A soft nickel gasket for a 1/4 in. face seal fitting must hang centred on the gland while the joint is closed. This part carries it. Positions run along the axis from the gasket's front face, positive towards the gland.

- Gasket: 12.3 mm diameter, 0 to 0.7 mm, front rim radius 0.5 mm, back edge radius 0.1 mm. Keep it captive and within 0.1 mm of centre.
- Gland head: 11.4 ± 0.1 mm diameter, front face at 1.1 mm, moving to 0.9 mm as the nut is tightened. Grip it, and reach no further than 3.9 mm.
- Push-on and pull-off: 1 to 10 N each.
- Opposite nose: 12.2 mm diameter, its face coming as near as -0.22 mm. Do not touch it.
- Beads on a 7.85 mm circle press both gasket faces; stay clear.
- A nut of 12.75 mm minor diameter passes over everything.
- Leaking gas must escape outward.
- Room air, -28 to 315 °C.
- 1,000,000 a year.

The part must be a spring and yet fit between a 12.3 mm gasket and a 12.75 mm nut, so it is thin sheet: 0.10 mm half-hard 316L, stamped and drawn to a cup of 12.6 mm. A 10 mm opening leaves a lip that holds the gasket's front. The inside corner radius of 0.6 mm takes the gasket's rounded rim, so the lip reaches only to -0.11 mm, clear of the nose. As the nut is tightened, the head moves 0.2 mm forward and can carry the retainer with it. The fingers lean too gently to hold the gasket closely: alone, they would leave it 0.3 mm of play along the axis. That would put the lip at -0.31 mm, 0.09 mm past the nose's nearest place, and the brief forbids them to touch.

So the rim has six tabs between the fingers, 1 mm wide, folded in flat 0.05 mm behind the gasket once it is in the cup and before the fingers are set. They stop the lip at -0.11 - 0.05 = -0.16 mm, 0.06 mm short of the nose, and the head slides on through the fingers against about 2 N of friction. The fold must keep the play under 0.1 mm. The tabs end on an 11.6 mm circle, outside the largest head, and the notches that free them stay 1 mm from the finger roots.

Six fingers, 1.8 mm wide, lean in behind the gasket to a waist of 11.1 mm. The head bends each by 0.15 mm. At an estimated 0.95 N a finger and a friction of 0.3, pull-off is 6 × 0.95 × 0.3 = 1.7 N. On the smallest heads, which bend each finger by 0.10 mm, it falls to 1.7 × 0.10 / 0.15 = 1.1 N. A waist formed 0.05 mm too wide takes it to about 0.9 N, short of the 1 N asked, and it is lower still with less friction; a tighter waist would overstress the roots on the largest. The tips flare at 35° to 11.7 mm as a lead-in, and the gaps between fingers let gas out. Root fillets of 0.5 mm widen each finger where it bends most.

The model, in build123d:

```python
"""Retainer. As set: tabs fold in behind the gasket and keep it in the cup; rim and fingers lean in, and the tips flare out.

The lip's front is on z = 0, and +z points to the gland. The gasket's front face, the brief's datum, is at z = SEAT_Z, 0.11.
"""

from math import cos, radians, sqrt, tan
from build123d import *

GASKET_D = 12.3
GASKET_T = 0.7
RIM_R = 0.5  # coined, to nest in the cup's corner
CUP_D = 12.6
CUP_H = 1
SHEET_T = 0.1
OPENING_D = 10
CORNER_R = 0.6
WAIST_D = 11.1
FINGERS = 6
FINGER_W = 1.8
LENGTH = 3.4  # lip to finger tips
LEAN = 12  # inward from the knee, at the gasket's back edge
ELBOW_Z = 2.1
ELBOW_BEND_R = 2
HOOK = 30  # inward from the elbow
FLARE = 35  # outward from the waist, the gland's lead-in
BEND_R = 0.4
TIP_R = 0.5
ROOT_R = 0.5
TAB_GAP = 0.05  # behind the gasket; under 0.1 keeps the lip off the opposite nose
TAB_D = 11.6  # across the tabs' ends, outside the largest gland head
TAB_BEND_R = 0.15  # round the gasket's back edge
TAB_ARC = 10  # degrees, about 1 mm
NOTCH_ARC = 15  # frees the tab on both sides for its fold
WALL_R = CUP_D / 2 - SHEET_T
SEAT_Z = SHEET_T + CORNER_R - RIM_R - sqrt(
    (CORNER_R - RIM_R) ** 2 - (GASKET_D / 2 - RIM_R - WALL_R + CORNER_R) ** 2)
KNEE_Z = SEAT_Z + GASKET_T
TAB_Z = KNEE_Z + TAB_GAP
FOLD_Z = TAB_Z - TAB_BEND_R  # where the tab leaves the straight wall
ELBOW_R = WALL_R - (ELBOW_Z - KNEE_Z) * tan(radians(LEAN))
APEX_R = WAIST_D / 2 + BEND_R * (1 - cos(radians(HOOK - FLARE) / 2) / cos(radians(HOOK + FLARE) / 2))
APEX_Z = ELBOW_Z + (ELBOW_R - APEX_R) / tan(radians(HOOK))
ENTRY_R = APEX_R + (LENGTH - APEX_Z) * tan(radians(FLARE))
FINGER_PATH = [(WALL_R, KNEE_Z), (ELBOW_R, ELBOW_Z), (APEX_R, APEX_Z), (ENTRY_R, LENGTH)]
BEND_RADII = [CORNER_R, BEND_R, ELBOW_BEND_R, BEND_R]


def crown(length, width):
    """The outline of the retainer's rim and fingers, as a solid."""
    with BuildPart() as outline:
        with BuildSketch(Plane.YZ.offset(OPENING_D / 2)) as tab:
            Rectangle(width, length, align=(Align.CENTER, Align.MIN))
            fillet(tab.vertices().group_by(Axis.Y)[-1], TIP_R)
        finger = extrude(amount=CUP_D - OPENING_D, mode=Mode.PRIVATE)
        with PolarLocations(0, FINGERS):
            add(finger)
        Cylinder(CUP_D, CUP_H, align=(Align.CENTER, Align.CENTER, Align.MIN))
        roots = outline.edges().filter_by(GeomType.LINE).filter_by(Plane.XY).group_by(Axis.Z)[0]
        fillet(roots.group_by(SortBy.LENGTH)[-1], ROOT_R)
    return outline.part


finger_path = FINGER_PATH

with BuildPart() as cup:
    with BuildSketch(Plane.XZ):
        with BuildLine():
            FilletPolyline((OPENING_D / 2, SHEET_T), (WALL_R, SHEET_T), *finger_path, radius=BEND_RADII)
            offset(amount=SHEET_T, side=Side.RIGHT)
        make_face()
    revolve(axis=Axis.Z)
    add(crown(finger_path[-1][1], FINGER_W), mode=Mode.INTERSECT)
    # Notches in the rim, midway between the fingers
    with BuildSketch(Plane.XZ):
        with Locations((TAB_D / 2, FOLD_Z)):
            Rectangle(CUP_D - TAB_D, CUP_H, align=(Align.MIN, Align.MIN))
    notch = revolve(axis=Axis.Z, revolution_arc=NOTCH_ARC, mode=Mode.PRIVATE)
    with PolarLocations(0, FINGERS, (360 / FINGERS - NOTCH_ARC) / 2):
        add(notch, mode=Mode.SUBTRACT)
    # Tabs in the notches, folded in flat behind the gasket
    with BuildSketch(Plane.XZ):
        with BuildLine():
            fold = JernArc((WALL_R, FOLD_Z), (0, 1), TAB_BEND_R, 90)
            Line(fold @ 1, (TAB_D / 2, TAB_Z))
            offset(amount=SHEET_T, side=Side.RIGHT)
        make_face()
    tab = revolve(axis=Axis.Z, revolution_arc=TAB_ARC, mode=Mode.PRIVATE)
    with PolarLocations(0, FINGERS, (360 / FINGERS - TAB_ARC) / 2):
        add(tab)

result = cup.part
```
